A walking robot's leg is a small box round an ankle servo, and this is its outer side wall, with its inner face 6.2 mm from the ankle axis; 600 a year are needed, for indoor use. Its neighbours' fingers are all 3 × 3 mm: from the axis, the front wall's are 4.5, 10.5, 16.5 and 22.5 mm up and the rear wall's 2 mm down and 4, 10, 16 and 22 mm up, with those walls' outer faces 15 mm forward and back; the top plate's are 6 mm forward, 0 and 6 mm back, with its upper face 30 mm up; the bottom plate's are 0.5 and 6.5 mm back, with its upper face 6.7 mm down; and a shelf's are 1 mm forward and 5 mm back, 18 mm up. The servo's 23 mm long case presses on the wall with 0.18 N m when stalled, and the foot's sole, 15 mm below the axis, swings past it through 90° each way.

The wall has to tie five plates together and still let the sole swing past. Over the 23 mm case the torque becomes a push of about 0.18 / 0.023 = 8 N, which is little for 3 mm birch plywood.

With that thickness the outer face is 9.2 mm from the axis. The lower edge is 9.7 mm down, flush with the bottom plate, so the corner sweeps 13.4 mm and misses the sole by 1.6 mm.

The edge plates enter open notches 3 mm deep, so their fingers finish flush. The shelf has two closed mortises, because it lies inside the outline. Notches and mortises are 3.2 mm wide, which leaves 0.2 mm for glue. Everything is a through-cut, so the laser makes the piece in one pass and the same piece fits either leg.

The part in build123d (millimetres):

```python
"""Leg outer."""

from build123d import *

def row(count, pitch, middle=0.0):
    """Evenly spaced places about a middle."""
    return [middle + (k - (count - 1) / 2) * pitch for k in range(count)]


T = 3  # birch plywood
PLAY = 0.2  # notches and mortises are this much wider than their fingers, for the glue
SERVO_END = 6.5
LEG_D = 30
LEG_TOP = 30
LEG_BOTTOM = -SERVO_END - PLAY - T  # the bottom plate lies close under the servo
LEG_H = LEG_TOP - LEG_BOTTOM
LEG_FRONT_FINGERS, LEG_REAR_FINGERS = row(4, 2 * T, 13.5), row(5, 2 * T, 10)
LEG_TOP_FINGERS = row(3, 2 * T)
SHELF_FINGERS, BOTTOM_FINGERS = row(2, 2 * T, 2), row(2, 2 * T, 3.5)
SHELF_Z = 18
FROM_EDGE = (Align.CENTER, Align.MIN)


def grid(xs, ys):
    return Locations([(x, y) for x in xs for y in ys])


def notches(xs, ys, width, height):
    with grid(xs, ys):
        Rectangle(width, height, mode=Mode.SUBTRACT)


def leg_side():
    with BuildSketch() as side:
        with Locations((0, LEG_BOTTOM)):
            Rectangle(LEG_D, LEG_H, align=FROM_EDGE)
        notches(LEG_TOP_FINGERS, [LEG_TOP - T / 2], T + PLAY, T)
        notches(BOTTOM_FINGERS, [LEG_BOTTOM + T / 2], T + PLAY, T)
        notches([T / 2 - LEG_D / 2], LEG_FRONT_FINGERS, T, T + PLAY)
        notches([LEG_D / 2 - T / 2], LEG_REAR_FINGERS, T, T + PLAY)
        notches(SHELF_FINGERS, [SHELF_Z], T + PLAY, T + PLAY)
    return side.sketch


with BuildPart() as wall:
    extrude(leg_side(), T)

result = wall.part
```
